A ceiling fan's motor housing is drawn from 0.8 mm sheet and held down on a flat steel flange, 3 mm thick and 88 mm across, by six M4 screws with 8 mm heads, and this part spreads their clamp over the sheet. Taken from the fan's axis, the housing has a 44 mm centre hole, through which a 38 mm coupling passes, and six 4.5 mm screw holes on a 27 mm radius at 30 degrees and every 60 degrees on, so that only 2.75 mm of sheet is left between the holes; a loose decorative cover stands on the housing 51 mm from the axis and hides everything inside it. The housing weighs 0.4 kg and is knocked now and then in cleaning. Production is 50,000 fans a year with one of these in each.

The flange backs the thin sheet, so it can't dish under a screw's head. But a knock on the housing pries the sheet up off the flange, and single heads would hold it at only six 8 mm spots, so one disc bridges all six places. It is DC01, 1.5 mm thick, which makes it (1.5 / 0.8)³ = 6.6 times as stiff in bending as the housing's sheet.

The holes repeat the housing's: 44 mm in the middle and six of 4.5 mm. The outside is 70 mm across. That leaves 5.75 mm of steel beyond the screw holes and stays well inside the decorative cover.

It is blanked in one stroke and zinc-plated. One disc also spares the assembler six loose washers.

The model, in FreeCAD:

```python
"""Plate washer."""

import math

import FreeCAD as App
import Part
from FreeCAD import Vector

M4 = 4.5
HOUSING_HOLE = 44
WASHER_R = 35
WASHER_T = 1.5

washer = Part.makeCylinder(WASHER_R, WASHER_T)
holes = [Part.makeCylinder(HOUSING_HOLE / 2, WASHER_T)]
for i in range(6):
    angle = math.radians(30 + i * 60)
    position = Vector(27 * math.cos(angle), 27 * math.sin(angle), 0)
    holes.append(Part.makeCylinder(M4 / 2, WASHER_T, position))

result = washer.cut(holes)
Part.show(result)
```
